A driven, steered front wheel swivels about a hollow kingpin, with its drive shaft running down the inside. This part is the kingpin.

All heights are measured down from the crossing of the bevel gears in the box above:
- The box's face is at 52 mm, with a 72 mm bore and four M8 threads on a 64 mm square.
- A 3206 bearing (62 mm outside, 24 wide) sits inside at 40–64 mm.
- Two 6913 swivel bearings (65 mm bore, 13 wide) sit outside at 76–89 and 119–132 mm.
- A 6006 bearing (55 mm outside) sits inside from 118 mm.
- A 19 mm hexagon shaft passes through.
- The wheel pushes up with 4 kN, 125 mm outboard, and sideways with 2 kN at the ground, 545 mm down.
- A hanging wheel must not drop off.

Volume: 600 a year.

Everything here but the four screw holes is round and shares one axis, so it is turned from C45 bar, drilled and blackened, which leaves the bearing seats true to size.

A 71.94 mm spigot centres the sleeve in the box. A flange of 103 mm, 13 thick, takes the four M8 screws. Below it a 72 mm shoulder at 76 mm takes the wheel's upward push through the upper swivel bearing. The swivel seats are 65.015 mm. A circlip groove of 62 mm just under the lower bearing holds a hanging wheel.

Inside, the seats are 61.98 mm at the top and 55 mm at the bottom. Between them the bore narrows to 41 mm. The shaft's corners need only 22, and the thick wall is wanted there.

At the upper swivel bearing the bending moment is 4 × 0.125 + 2 × 0.469 = 1.44 kN m. A 65/41 mm section has a modulus of 22,700 mm³, so the stress is 63 MPa.

CAD program (build123d, mm):

```python
"""Kingpin sleeve, drawn upside down: z = 0 is the crossing of the bevel gears, and z points down to the wheel."""

import functools
from build123d import *

def square(half, centre=(0, 0)):
    return [(centre[0] + i * half, centre[1] + j * half) for i in (-1, 1) for j in (-1, 1)]


C45 = "steel C45"
BLACK = "blackened steel"
JOURNAL = {d: d + (0.015 if d > 20 else 0.013) for d in (20, 25, 30, 35, 40, 65)}  # bearing journals, m5
LEAD_IN = 0.5
CLEAR = {3: 3.4, 4: 4.5, 5: 5.5, 6: 6.6, 8: 9, 10: 11, 12: 13.5, 16: 17.5}
BOX_HALF = 52
CARTRIDGE_BOLT = 32
BOX_BORE = 72
BOX_SEAT = 40
CARTRIDGE = dict(outside=[(BOX_BORE - 0.06, BOX_HALF), (103, 65), (72, 69)], bore=[(61.98, 64), (52, 69)], start=BOX_SEAT)
SWIVEL_CLIP = (62, 2.5, 74.6)  # DIN 471 65: groove, thickness, outside
SLEEVE = dict(outside=[*CARTRIDGE["outside"][:2], (72, 76), (JOURNAL[65], 132), (SWIVEL_CLIP[0], 134.65), (JOURNAL[65], 138)], bore=[CARTRIDGE["bore"][0], (52, 66), (41, 116), (49, 118), (55, 138)], start=BOX_SEAT)
CARTRIDGE_FACE = CARTRIDGE["outside"][1][1]


def outline(corners):
    """A polygon; a corner (x, y, r) is rounded."""
    with BuildSketch(mode=Mode.PRIVATE) as sketch:
        points = [c[:2] for c in corners]
        turn = sum(a[0] * b[1] - a[1] * b[0] for a, b in zip(points, points[1:] + points[:1]))
        Polygon(*(points if turn > 0 else points[::-1]), align=None)
        for x, y, r in (c for c in corners if len(c) == 3):
            fillet(sketch.vertices().sort_by_distance((x, y, 0))[0], r)
    return sketch.sketch


def stepped(outside, bore=(), start=0.0, edge=LEAD_IN):
    """The half section of a turned piece. Steps are (diameter, z at which it ends); outer corners get a lead-in."""
    def stair(steps):
        return [(d / 2, z) for (d, end), begin in zip(steps, [start, *(s[1] for s in steps)]) for z in (begin, end)]

    corners = [Vector(c) for c in stair(outside) + stair(bore or [(0, outside[-1][1])])[::-1]]
    points = []
    for before, corner, after in zip(corners[-1:] + corners, corners, corners[1:] + corners[:1]):
        into, out = corner - before, after - corner
        if edge and corner.X > 0 and into.cross(out).Z > 0 and min(into.length, out.length) > 2 * edge:
            points += [corner - into.normalized() * edge, corner + out.normalized() * edge]
        else:
            points.append(corner)
    return Plane.XZ * outline([(p.X, p.Y) for p in points])


def pad(sketch, z0, z1, mode=Mode.ADD, on=Plane.XY):
    """Extrudes a sketch from z0 to z1 of a plane."""
    extrude(on.offset(z0) * sketch, z1 - z0, dir=on.z_dir, mode=mode)


def bosses(points, d, z0, z1, on=Plane.XY, mode=Mode.ADD):
    with BuildSketch(mode=Mode.PRIVATE) as sketch:
        with Locations(*[tuple(p[:2]) for p in points]):
            Circle(d / 2)
    pad(sketch.sketch, z0, z1, mode, on)


def holes(points, d, z0, z1, on=Plane.XY):
    bosses(points, d, z0, z1, on, Mode.SUBTRACT)


PIECES = {}


def piece(name=None, **entry):
    """Enters a piece in the parts list, under its function's name."""
    def enter(function):
        make = functools.cache(function)
        make.piece = name or function.__name__.removeprefix("make_").replace("_", " ").capitalize()
        PIECES[make.piece] = entry if "bought" in entry else {"folder": function.__name__.removeprefix("make_"), **entry}
        return make
    return enter


def made(material, finish, **more):
    return piece(material=material, finish=finish, **more)


@made(C45, BLACK)
def make_kingpin_sleeve():
    with BuildPart() as part:
        revolve(stepped(**SLEEVE), Axis.Z)
        holes(square(CARTRIDGE_BOLT), CLEAR[8], BOX_HALF, CARTRIDGE_FACE)
    return part.part


result = make_kingpin_sleeve()
```
